The front plough of a combat robot swings on this pin through 70°, and one is needed a year. Two composite bushes with a 20 mm bore turn on it, centred 147 mm to each side of the robot's middle. Beyond them, two aluminium brackets have blind round seats of 20.05 mm diameter and 7 mm depth, whose floors are 334 mm apart. An M8 countersunk screw comes through each seat's floor and reaches 17 mm inward. The pin has to tie the brackets together. A ram on the plough's nose brings 10 kN, shared equally by the bushes, and grit gets in.

The bushes run best on a hard, smooth surface, so I use hardened and ground shaft of 20 mm, 0.02 mm under size. It needs no turning: it is cut, its ends are ground to 334 mm and chamfered, and it is ready to run.

Each bush's 5 kN acts 16.5 mm from the middle of a seat, which bends the pin with 83 N m. Where the end is drilled for its thread, that gives about 110 MPa.

The ends rest on the floors of the seats. M8 threads, 22 mm deep, let the screws pull both brackets against them, so the pin becomes a tie as well as an axle. They can be tapped because only the shaft's skin is hard; the core is soft.

CAD program (OpenSCAD, mm):

```openscad
// Hinge pin.

$fn = 96;

PITCH = 1.25;      // M8
TAP_DRILL = 6.8;   // M8
LEAD_IN = 0.5;
AXLE_THREAD = 22;
TUBE_L = 354;
PIN_D = 20;
PIN_SEAT = 7;
PIN_FIT = 0.02;
BRACKET_T = 17;
eps = 0.01;

module bored(d, depth) {
    translate([0, 0, -depth])
        cylinder(d = d, h = depth + eps);
}

function drill_depth(thread) = thread + 3 * PITCH;

// A blind thread, with the tap drill's run-out under it.
module tapped(size, thread) {
    bored(size, thread);
    bored(TAP_DRILL, drill_depth(thread));
}

// Half the section of a turned piece, as (radius, height) points.
function rod_profile(d, start, end) =
    let (r = d / 2)
    [
        [0, start],
        [r - LEAD_IN, start],
        [r, start + LEAD_IN],
        [r, end - LEAD_IN],
        [r - LEAD_IN, end],
        [0, end]
    ];

module ends(start, end) {
    translate([0, 0, end]) children();
    translate([0, 0, start]) rotate([180, 0, 0]) children();
}

PIN_HALF = TUBE_L / 2 - BRACKET_T + PIN_SEAT;

difference() {
    rotate_extrude()
        polygon(rod_profile(PIN_D - PIN_FIT, -PIN_HALF, PIN_HALF));
    ends(-PIN_HALF, PIN_HALF)
        tapped(8, AXLE_THREAD);
}
```
